Under the plate of a robot's basket holder hangs a stack: a spacer block, this part, then a bent link that carries the basket. Besides joining block and link, this part gives the loose holder two round ends to lift or park it by. They should stand at least 10 mm beyond the plate, which is 80 mm wide.

Measured across the holder from its middle, M4 screws run straight through the stack at 5 and 19 mm on both sides. The block's face is 50 mm long and 16 mm wide, and the link is 22 mm wide. Block and link are to lie 14 mm apart, face to face.

At worst the basket puts 12 N m on the joint with the link, which only the two inner screws hold. The part works in steam above open food and is wiped daily. We build 800 holders a year, with one in each.

Round ends for the hand and flat faces for the stack suggest a plain round bar with two flats. I saw it from 16 mm bright 304, which stands steam and wiping with no coating to flake into food.

Milling 1 mm off the top and bottom gives the 14 mm between block and link. The flats are 51 mm long, so the 50 mm block beds fully between their ends. The outer screws keep it from swinging round. At 114 mm overall, each end stands 17 mm beyond the plate. The saw leaves sharp rims, which can cut the hand that lifts or wipes the holder, so both rims have a 1 mm chamfer, and I deburr the milled edges.

Four 4.5 mm holes pass the screws. The flats are only 7.7 mm wide, so tipping across the bar is the weak direction: 12 N m over half that width is about 3.1 kN, or 1.6 kN on each inner M4 screw. They must be tightened beyond that, and secured. A thicker bar would widen the seat but add weight at the hand.

CAD program (FreeCAD, mm):

```python
"""Cross bar. The origin is the middle of the robot's tool face, 48 mm above the bar's axis and 33 mm to one side of it; y runs across the holder from its middle."""

import FreeCAD as App
import Part
from FreeCAD import Vector

CLEAR = {2: 2.4, 3: 3.4, 4: 4.5, 5: 5.5, 6: 6.6, 8: 9, 10: 11, 12: 13}

BAR_X, BAR_Z, BAR_D, BAR_L, BAR_FLATS, BAR_CHAMFER = -33, -48, 16, 114, 14, 1
BLOCK_L = 50
BAR_SCREWS, LINK_SCREWS = (-19, 19), (-5, 5)

bar = Part.makeCylinder(BAR_D / 2, BAR_L, Vector(BAR_X, -BAR_L / 2, BAR_Z), Vector(0, 1, 0))
ends = [e for e in bar.Edges if isinstance(e.Curve, Part.Circle)]
bar = bar.makeChamfer(BAR_CHAMFER, ends)  # the ends are for the hand; the milled edges are deburred

for side in (-1, 1):
    middle = Vector(BAR_X, 0, BAR_Z + side * (BAR_FLATS / 2 + 1))
    corner = middle - Vector(BAR_D / 2, (BLOCK_L + 1) / 2, 1)
    bar = bar.cut(Part.makeBox(BAR_D, BLOCK_L + 1, 2, corner))

for y in BAR_SCREWS + LINK_SCREWS:
    bar = bar.cut(Part.makeCylinder(CLEAR[4] / 2, BAR_D, Vector(BAR_X, y, BAR_Z - BAR_D / 2)))

result = bar
Part.show(result)
```
